The operator's buttons sit on a sloping pan behind an opening in the machine's front fascia. At the left end one can look past the pan into the machine, and this part closes that view. We build 200 machines a year, one each.

Take the opening's lower left corner, on the fascia's back face, as datum. The opening's left edge is upright and 160 mm high. The pan's front face is 1.5 mm behind the fascia at the bottom and leans back 10° from the vertical. The pan ends 1.5 mm outside the opening's edge. A frame post stands 2 mm outside that edge, from 19.5 mm behind the fascia.

Nothing loads it but fingers and a cleaning cloth. It is in plain view, next to black-painted sheet.

The gap to be closed is a wedge, so a flat plate with four sides does it. Between the opening's edge and the post there are 2 mm. I use 1.5 mm steel sheet, which ends level with the pan and leaves 0.5 mm to the post. A folded flange for screws would not fit there, so the plate is welded to the pan and painted with it.

It is laser-cut, with its rear edge following the 10° slope: 6.1 mm wide at the bottom and 31.1 at the top. The top is at 168 mm, 8 above the opening, so that its upper edge can't be seen from in front. The bottom is at 26 mm. Below that the plate would be a sliver less than 6 mm wide, so I stop there and accept the narrow slit that remains.

CAD program (FreeCAD, mm):

```python
"""Left cheek. x = 0 is its outer face, 1.5 to the left of the opening's edge; y runs to the rear from the fascia's back face, z up from the opening's lower edge."""

import math
import FreeCAD as App
import Part
from FreeCAD import Vector

SHEET = 1.5
DECK_Z = 760
RECESS_TOP = 920
RECESS_SLOPE = 10


def pan_depth(z):
    """How far the sloping pan lies behind the fascia's front face, z above the opening's lower edge."""
    return 2 * SHEET + z * math.tan(math.radians(RECESS_SLOPE))


low, high = 26, RECESS_TOP - DECK_Z + 8
profile = Part.makePolygon([
    Vector(0, 0, low),
    Vector(0, pan_depth(low) - SHEET, low),
    Vector(0, pan_depth(high) - SHEET, high),
    Vector(0, 0, high),
    Vector(0, 0, low),
])

result = Part.Face(profile).extrude(Vector(SHEET, 0, 0))
Part.show(result)
```
